Steam from a cooking cabinet's pots is drawn down through a round opening in a shelf. This part lines the opening and holds the grease filter.

- The shelf is 1.5 mm sheet with a 52.2 mm hole. On it lies a 1 mm lining sheet with a 56.4 mm hole, concentric.
- The filter is a stiff mesh disc, 47.6 mm across and 8 mm thick, weighing 15 g. It must lie below the surface and lift out by hand.
- Nothing may stand above the lining: the shelf is wiped.
- The part itself also comes out for washing, without tools.
- Hot, greasy, damp air; dark surroundings, so a bright edge would stand out.
- 50 a year.

Everything here is round and loose, so the ring is turned from 6061 bar, which suits 50 a year. Black anodising protects it and matches the dark shelf.

The flange is 56 mm across and 1 mm thick. It sits on the shelf inside the lining's 56.4 mm hole and ends flush with the lining. Below it, a 52 mm body centres the ring in the 52.2 mm hole. The ring's own weight holds it, so once the filter is out, a finger hooked under the ring's foot lifts it without tools.

The bore is 48 mm, 0.4 mm larger than the filter. At the bottom a lip 2 mm thick closes in to 44 mm and carries the filter's edge by nearly 2 mm all round. The lip's upper face lies 10 mm below the shelf's top, so the 8 mm filter ends 3 mm below the finished surface. A small chamfer at the foot leads the ring into its hole.

A plain filter can't be lifted out by hand: it lies 3 mm deep with only 0.2 mm of room all round, and offers nothing to grip. The ring can't cure that, as its 2 mm wall is too thin for a finger notch. So the filter's designer is asked for a finger loop of 1.5 mm stainless wire, 20 mm wide and 18 mm long, hooked through the mesh at the filter's middle, so that the filter rises level. The 3 mm recess takes the loop: folded flat, it stays 1.5 mm below the surface, and its free end, bent up 1 mm to let a fingernail under, stays 0.5 mm below.

CAD program (CadQuery, mm):

```python
"""Intake ring."""

import cadquery as cq

INTAKE_D = 56

INTAKE_RING = [(INTAKE_D / 2, 1), (24, 1), (24, -10), (22, -10), (22, -12), (25.5, -12), (26, -11.5), (26, 0), (INTAKE_D / 2, 0)]

# A profile of (radius, z) turned about z.
result = cq.Workplane("XZ").polyline(INTAKE_RING).close().revolve(360, (0, 0), (0, 1))
```
